- Link between the shoulder spindle and the upper arm of an exhibit figure. The arm has no motor; it follows the hand through small angles.
- Datum: the point where the spindle's axis meets the link.
- Spindle: a shoulder screw with an M8 end, 12 mm of it in the link, over a hardened washer 18 mm across with a 10.5 mm hole. It is tightened to 18 kN.
- Arm hinge: axis 35 mm from the datum, at 56° to the spindle's axis.
- Hinge screws: one from each side, with 10 mm shoulders that end 30 mm apart and M8 ends 13 mm long.
- Arm plates: inner faces 31 mm apart. The space between them is free for 65 mm beyond the hinge.
- Worst load: a visitor pushes the elbow with 150 N, which bends the spindle joint with 48 N m.
- Twelve a year, for left and right arms.

The link needs two threaded faces at a fixed angle. A short aluminium bar gives both: 30 mm thick, so that the hinge screws' shoulders seat on it, and 25 mm wide. One end is milled at 34°, which sets the 56° between the axes. Turned over, the same part fits the other arm.

The spindle's joint must not open. Clamped with 18 kN on a washer of 18 by 10.5 mm, it stays closed up to 18 kN × 3 mm = 54 N m, above the 48 that a push gives. The washer presses on the aluminium with about 107 MPa, well below its yield. The M8 thread there is 15 mm deep.

At the hinge one M8 thread runs right through. Two screw ends of 13 mm leave 4 mm between them. The bar ends 12 mm beyond this axis, which keeps 8 mm of metal round the thread and lets the arm swing past.

CAD program (OpenSCAD, mm):

```openscad
// Knuckle.

$fn = 96;

PITCH = 1.25;  // M8
SHOULDER_SPLAY = 34;
KNUCKLE_L = 35;
LINK_T = 30;
LINK_W = 25;

eps = 0.01;

// A thread, down from the origin; in a blind hole the tap drill goes three pitches further.
module tapped(size, depth, pitch, blind = false) {
    translate([0, 0, -depth])
        cylinder(d = size, h = depth + eps);
    if (blind)
        translate([0, 0, -depth - 3 * pitch])
            cylinder(d = round((size - pitch) * 10) / 10, h = 3 * pitch + eps);
}

lean = LINK_T / 2 * tan(SHOULDER_SPLAY);
half = LINK_T / 2;

difference() {
    rotate([90, 0, 0])
        linear_extrude(LINK_W, center = true)
            polygon([
                [-lean, half],
                [lean, -half],
                [KNUCKLE_L + 12, -half],
                [KNUCKLE_L + 12, half]
            ]);

    // square to the mitre
    rotate([0, -90 - SHOULDER_SPLAY, 0])
        tapped(8, 15, PITCH, blind = true);

    // through the link
    translate([KNUCKLE_L, 0, half])
        tapped(8, LINK_T + eps, PITCH);
}
```
